The carriage of a lifting pin must not turn about the pin while it travels 50 mm. Two upright rods prevent that.

What each rod meets:
- A base plate below and a bridge above, with 68 mm between their facing surfaces. Each gets a pocket to suit the rod, 1.5 mm deep in the base and 4.5 mm in the bridge.
- A hole for an M4 screw behind each pocket. The screws reach 8.5 mm into the rod.
- A bronze bush in the carriage, in a 12 mm hole. It needs a wall of at least 1.5 mm and 0.6 mm of play on the rod.
- A rubber-like ring that grips the rod under the bridge.

The side load is about 25 N if one rod takes it all. There is dust and no lubrication, over 250,000 double strokes. Order quantity: 1,000 a year.

With 25 N at mid-span, bending is negligible, so the end threads decide the diameter. An 8 mm rod leaves 2 mm of metal round an M4 thread and fits the bush: 8 plus 0.6 of play leaves 1.7 mm of wall in a 12 mm hole.

The bush runs dry on the rod for years, so the surface should be hard and smooth. Hardened and ground shaft is sold by the metre at exactly this size, and nothing needs grinding here. Each rod is cut, faced, drilled and tapped.

The length is 68 + 1.5 + 4.5 = 74 mm, so the rod bottoms in both pockets. The threads are 11 mm deep, which leaves 2.5 mm beyond the screws' ends. Chamfers of 0.5 mm lead the rod into its pockets and the gripping ring onto the rod. Both ends are alike, so it can't be fitted upside down.

The model, in FreeCAD:

```python
"""Guide rod."""

import math
import FreeCAD as App
import Part
from FreeCAD import Vector

CORE = {3: 2.5, 4: 3.3, 5: 4.2, 6: 5}
TAP_RUN = 2.5  # a blind hole is drilled this much deeper than it is tapped
DRILL_POINT = 118
LEAD_IN = 0.5
BASE_T = 5
BRIDGE_Z = 79
BRIDGE_T = 12
BRIDGE_UNDER = BRIDGE_Z - BRIDGE_T / 2
ROD_D = 8
BASE_POCKET = 1.5
BRIDGE_POCKET = 4.5
ROD_TAP = 11
ROD_Z = BASE_T - BASE_POCKET
ROD_L = BRIDGE_UNDER + BRIDGE_POCKET - ROD_Z


def point_length(d):
    return d / 2 / math.tan(math.radians(DRILL_POINT / 2))


def tapped_hole(size, depth, run=TAP_RUN):
    core, drilled = CORE[size], depth + run
    down = Vector(0, 0, -1)
    thread = Part.makeCylinder(size / 2, depth, Vector(0, 0, 0), down)
    drill = Part.makeCylinder(core / 2, run, Vector(0, 0, -depth), down)
    point = Part.makeCone(core / 2, 0, point_length(core), Vector(0, 0, -drilled), down)
    return thread.multiFuse([drill, point]).removeSplitter()


def face_edges(part):
    """The edges of the rod's two end faces."""
    return [e for e in part.Edges if isinstance(e.Curve, Part.Circle)]


rod = Part.makeCylinder(ROD_D / 2, ROD_L)
rod = rod.makeChamfer(LEAD_IN, face_edges(rod))

hole = tapped_hole(4, ROD_TAP)
rod = rod.cut(hole.rotated(Vector(0, 0, 0), Vector(1, 0, 0), 180))
rod = rod.cut(hole.translated(Vector(0, 0, ROD_L)))

result = rod
Part.show(result)
```
